Rail for one side of an overhead camera gantry. Heights are from its base, widths from its middle.

- A carriage 100 long runs on it for 2000, with a few millimetres to spare and a 10 mm buffer at each end. Its dry polymer liners, each held over a length of 29, fit 10 mm round tracks at ±20, 28 high. They are slit on the lower inner side, for a support that rises outward at 45 degrees.
- A toothed belt 16 wide drives the carriage. Its return run lies 10 to 13 high, along the middle, and must be covered.
- A housing closes each end with two M5 screws at ±20, 6 high, which reach 10 into the rail.
- M6 screws from the beam below, at 0, ±400 and ±800 from the middle, reach 7.25 above the beam and must not touch the belt.
- Up to 100 N rests on one track, shared by two liners.
- Humid air; no lubricant. Twenty a year.

The section does nearly all the work, so I use an extruded double-track rail in 6063-T6, sawn to length and anodised for the dry liners. Length: 2000 + 100 + 2 x 10 = 2120, and 2130 leaves 5 at each end.

The tracks stand on necks 4 thick that lean out at 45 degrees, to suit the slit liners. Each liner puts 50 N about 9 from the neck's root. Over 29 of length that is 450 / (29 x 4² / 6) = 6 MPa.

A closed channel 20 wide, from 8 to 18.5 high, takes the belt's return with 2 to spare on each side. The floor under it is 8 thick and tapped M6 right through at the five stations, so the 7.25 screw ends stay below the belt.

Two small bores run the whole length at ±20. Tapped M5, 14 deep at each end, they take the housings' screws without further drilling.

CAD program (CadQuery, mm):

```python
"""Side rail."""

import math
import cadquery as cq

PITCH = {3: 0.5, 4: 0.7, 5: 0.8, 6: 1, 8: 1.25, 12: 1.75}
SIDE_RAIL = 2130
RAIL_WIDTH, RAIL_BASE, RAIL_SHOULDER, RAIL_TROUGH = 54, 8, 17.5, 21
TRACK_D, TRACK_Y, TRACK_Z = 10, 20, 28
PORT_Y, PORT_Z = 20, 6
SIDE_RAIL_HOLES = (-800, -400, 0, 400, 800)
POCKET_WIDTH = 20
SIGNS = (-1, 1)


def outline(corners):
    """A sketch through corners (x, y) or (x, y, radius)."""
    points = [corner[:2] for corner in corners]
    sketch = cq.Sketch().polygon(points + points[:1])
    for x, y, *radius in corners:
        if radius:
            sketch.reset().vertices(cq.selectors.NearestToPointSelector((x, y, 0))).fillet(radius[0])
    return sketch.reset()


def rectangle(x0, y0, x1, y1, *radius):
    return [(x0, y0, *radius), (x1, y0, *radius), (x1, y1, *radius), (x0, y1, *radius)]


def rail(length):
    """Across the rail along Y, up along Z. The tracks stand on necks that lean outward at 45 degrees."""
    neck, lean = 2 * math.sqrt(2), TRACK_Z - TRACK_Y
    side = [(RAIL_WIDTH / 2, 0, 1), (RAIL_WIDTH / 2, RAIL_SHOULDER, 1.5), (RAIL_SHOULDER - lean + neck, RAIL_SHOULDER), (TRACK_Y + neck / 2, TRACK_Z - neck / 2),
            (TRACK_Y - neck / 2, TRACK_Z + neck / 2), (RAIL_TROUGH - lean - neck, RAIL_TROUGH)]
    hollow = [(12, 2.5, 1), (PORT_Y - 4.5, 2.5, 1), (PORT_Y - 4.5, PORT_Z + 4.5, 4), (25, PORT_Z + 4.5, 1), (25, RAIL_SHOULDER - 2.5, 1), (12, RAIL_SHOULDER - 2.5, 1)]
    flipped = lambda corners: [(-x, *rest) for x, *rest in corners[::-1]]
    voids = [outline(hollow), outline(flipped(hollow)), outline(rectangle(-POCKET_WIDTH / 2, RAIL_BASE, POCKET_WIDTH / 2, RAIL_TROUGH - 2.5, 3))]
    start = (-length / 2, 0, 0)
    return (
        cq.Workplane("YZ", origin=start)
        .placeSketch(outline(side + flipped(side)))
        .extrude(length)
        .pushPoints([(k * TRACK_Y, TRACK_Z) for k in SIGNS])
        .circle(TRACK_D / 2)
        .extrude(length)
        .cut(cq.Workplane("YZ", origin=start).placeSketch(*voids).extrude(length))
        .pushPoints(PORTS)
        .circle((5 - PITCH[5]) / 2)
        .cutBlind(length)
    )


PORT_THREAD = 14
PORTS = [(k * PORT_Y, PORT_Z) for k in SIGNS]

length = SIDE_RAIL
stations = SIDE_RAIL_HOLES

part = rail(length)
for end in SIGNS:
    part = (
        part.copyWorkplane(cq.Workplane("YZ", origin=(end * length / 2, 0, 0)))
        .pushPoints(PORTS)
        .circle(5 / 2)
        .cutBlind(-end * PORT_THREAD)
    )
part = (
    part.copyWorkplane(cq.Workplane("XY"))
    .pushPoints([(x, 0) for x in stations])
    .circle(6 / 2)
    .cutBlind(RAIL_BASE)
)

result = part
```
